Inside a robot's panel gripper, the outer frame member hangs on the inner one through this part. The two run parallel with 255 mm between their facing sides. Both are 80 mm high, with 8 mm T-slots 20 and 60 mm below their top. At each end an angle bracket joins this part to its neighbour, with one M8 screw into this part's side, 24 mm from its end and 20 or 60 mm below the top. Half the panel's weight, with the suction bars and a hard lift, puts about 500 N on the outer end. Hoses are fixed to the top or the underside at places found during fitting. Every kilogram counts against payload. The yearly need is 800.

Hose positions aren't known in advance, so fixed holes would be wrong somewhere. A length of slotted profile has a thread wherever a nut is slid, and it only needs sawing.

I take 6063-T6 profile, 40 mm wide and 80 mm high, cut to 255 mm. The height matches the neighbours, so top and bottom are flush. Each tall side has two slots at 20 and 60 mm, level with the brackets' screws, and one slot runs along the top and one along the underside for hoses.

The profile's strength is not the issue. As a cantilever, 500 N × 255 mm is 128 N m; on a section modulus of roughly 23,000 mm³ that is under 6 MPa. The weak spot is the joint at the inner end. There the 128 N m tip the rail about its lower edge, and the bracket's screw holds it along the slot by friction alone: about 2.3 kN for an M8 that clamps with 15 kN, at a friction of 0.15. A screw 60 mm above that edge must hold 2.1 kN, but one 20 mm above it 6.4 kN, and that one slips. So before the frame is built, the inner end needs a second bracket on the rail's other side, with its screw at the other slot's height. Over 60 + 20 mm of lever each screw then holds 1.6 kN. The hollow section weighs just under 4 kg a metre, so one piece comes to about 1 kg.

The part in build123d (millimetres):

```python
"""Cross rail, along z and about its middle; its top is at y = 40."""

import math
from build123d import *

def polar(radius, angle, centre=(0, 0)):
    return centre[0] + radius * math.cos(math.radians(angle)), centre[1] + radius * math.sin(math.radians(angle))


def four(x, y):
    return [(x, y), (-x, y), (-x, -y), (x, -y)]


def radial(points, angle, centre=(0, 0)):
    """An outline given along and across a ray from the centre."""
    return [(*polar(across, angle + 90, polar(along, angle, centre)), *rest) for along, across, *rest in points]


FRAME_X = 400
RAIL_WIDE = 40
RAIL_HIGH = 80
INNER_RAIL_X = 85
SLOT = [(-4.1, 0), (-4.1, 4.3), (-10, 4.3), (-10, 6.5), (-4.3, 12.2), (4.3, 12.2), (10, 6.5), (10, 4.3), (4.1, 4.3), (4.1, 0)]  # slot 8, series 40
RAIL_VOID = [(17, -5), (17, 5), (11, 7.5), (5, 13), (-5, 13), (-11, 7.5), (-17, 5), (-17, -5), (-11, -7.5), (-5, -13), (5, -13), (11, -7.5)]
RAIL_HOLES = [(0, 20, 6.8), (0, -20, 6.8), *[(x, y, 5) for x, y in four(15, 35)]]


def rail_outline():
    """The 40 x 80 profile with its six slots."""
    x, y, points = RAIL_WIDE / 2, RAIL_HIGH / 2, []
    for corner, angle, slots in (((-x, -y), 0, [x]), ((x, -y), 90, [x, 3 * x]), ((x, y), 180, [x]), ((-x, y), 270, [x, 3 * x])):
        points += radial([(0, 1.5), (1.5, 0), *[(at + u, v) for at in slots for u, v in SLOT]], angle, corner)
    return points


INSIDE_X = FRAME_X - RAIL_WIDE
SPINE_X = INNER_RAIL_X + RAIL_WIDE / 2
length = INSIDE_X - SPINE_X

with BuildPart() as bar:
    with BuildSketch():
        Polygon(*rail_outline(), align=None)
        Polygon(*RAIL_VOID, align=None, mode=Mode.SUBTRACT)
        for x, y, diameter in RAIL_HOLES:
            with Locations((x, y)):
                Circle(diameter / 2, mode=Mode.SUBTRACT)
    extrude(amount=length / 2, both=True)

result = bar.part
```
